A gear unit's output runs on crossed rollers, and their outer race is split in two. Design the half next to the housing. Measure from its face on the housing.
- Housing: a pilot of 39.995 mm, 2.8 mm high, and twelve M3 threads on a 49 mm circle, at 22.5 degree steps with every fourth place empty.
- An O-ring of 40 mm bore and 1 mm cord must seal that joint around the pilot.
- Rollers: 24, of 4.5 mm diameter with 4 mm of line contact, tilted 45 degrees in turn, on a 35 mm circle centred 7 mm up.
- Other race half: 55 mm across, flat face at 7 mm, with four M2 threads in the empty places. The two must hold together before the housing is fitted. A sleeve over their ground outsides centres them while they are screwed together. An O-ring of 42.5 mm bore and 0.8 mm cord, in a groove of the other half, seals against this ring's face.
- Inner race: 34.7 mm across, turning.
- Load: equivalent to 8.1 kN static on the whole bearing.
- The robot's bore around it is 56 mm.
- Quantity: 3,000 a year.

Rollers in line contact need a hard track. All the threads belong to the neighbours, so this ring can be 100Cr6 hardened right through. It is turned from bearing tube, drilled, hardened and ground.

The track is a 45 degree cone 4 mm long, which matches the rollers' contact line. A shallow groove at its tip holds grease. The bore of 35.3 mm clears the inner race by 0.3 mm all round.

The recess for the housing's pilot is 40 mm across and 3 mm deep. That leaves 0.2 mm past the pilot's end, so the flat faces carry the clamping. At its mouth a step 0.75 mm deep squeezes the 1 mm O-ring by a quarter.

Twelve 3.4 mm holes pass the body screws, with 1.3 mm of wall left to the 55 mm outside. The four M2 heads sink into counterbores 2.5 mm deep, so they lie 0.5 mm below the face that meets the housing.

The model, in CadQuery:

```python
"""Race ring. The half of the outer race next to the housing. Origin: its face on the housing."""

import math
import cadquery as cq

SEAM_EDGE = 0.3  # chamfer at the seams and on pilots
FINE_EDGE = 0.2
CORNER_R = 0.2  # inside corners
BODY_D = 55
PILOT_D, PILOT_H = 40, 2.8  # centres the output bearing
SCREW_PCD, SCREW_PLACES = 49, 16
BODY_ANGLES = [k * 360 / SCREW_PLACES for k in range(SCREW_PLACES) if k % 4]
RACE_ANGLES = [k * 360 / SCREW_PLACES for k in range(SCREW_PLACES) if not k % 4]
BODY_HOLE = 3.4
RACE_HOLE = 2.4
RACE_CBORE_D, RACE_CBORE_DEPTH = 4.2, 2.5
RACE_W = 7
ROLLER_D = 4.5
ROLLER_PCD = 35
VEE = ROLLER_D / math.sqrt(2)  # from a roller's centre to each corner of the square raceway
RING_GAP = 0.3  # radial, between the inner and the outer race
OUTER_BORE = ROLLER_PCD + RING_GAP
VEE_HALF_W = VEE - RING_GAP / 2
RELIEF_W = 0.4  # grease grooves at the tips of the vees
OUTER_VEE_D, OUTER_RELIEF_D = ROLLER_PCD + 2 * VEE - RELIEF_W, 41.5
RECESS_DEPTH = PILOT_H + 0.2
GROOVE_W = 1.5
GROOVE_DEPTH = 0.75


def polar(radius, angle):
    return radius * math.cos(math.radians(angle)), radius * math.sin(math.radians(angle))


def on_circle(diameter, angles):
    return [polar(diameter / 2, angle) for angle in angles]


def corner(d, z, c=0, r=0):
    """A corner of a turned outline, at diameter d and height z, with a chamfer c or a radius r."""
    return d, z, c, r


def half_section(*corners):
    """The sketch that a turned piece is revolved from."""
    points = [(d / 2, z) for d, z, _, _ in corners]
    section = cq.Sketch().polygon(points + points[:1])
    for d, z, c, r in corners:
        vertex = cq.selectors.NearestToPointSelector((d / 2, z, 0))
        if c:
            section = section.reset().vertices(vertex).chamfer(c)
        if r:
            section = section.reset().vertices(vertex).fillet(r)
    return section.reset()


ring = (
    cq.Workplane("XZ")
    .placeSketch(half_section(
        corner(PILOT_D + 2 * GROOVE_W, 0),
        corner(BODY_D, 0, c=SEAM_EDGE),
        corner(BODY_D, RACE_W, c=SEAM_EDGE),
        corner(OUTER_RELIEF_D, RACE_W),
        corner(OUTER_RELIEF_D, RACE_W - RELIEF_W / 2, r=CORNER_R / 2),
        corner(OUTER_VEE_D, RACE_W - RELIEF_W / 2),
        corner(OUTER_BORE, RACE_W - VEE_HALF_W),
        corner(OUTER_BORE, RECESS_DEPTH, c=FINE_EDGE),
        corner(PILOT_D, RECESS_DEPTH, r=CORNER_R),
        corner(PILOT_D, GROOVE_DEPTH, c=FINE_EDGE),
        corner(PILOT_D + 2 * GROOVE_W, GROOVE_DEPTH, r=CORNER_R),
    ))
    .revolve(360, (0, 0, 0), (0, 1, 0))
    .faces("<Z")
    .workplane(origin=(0, 0, 0))
    .pushPoints(on_circle(SCREW_PCD, BODY_ANGLES))
    .hole(BODY_HOLE)
    .pushPoints(on_circle(SCREW_PCD, RACE_ANGLES))
    .cboreHole(RACE_HOLE, RACE_CBORE_D, RACE_CBORE_DEPTH)
)

result = ring
```
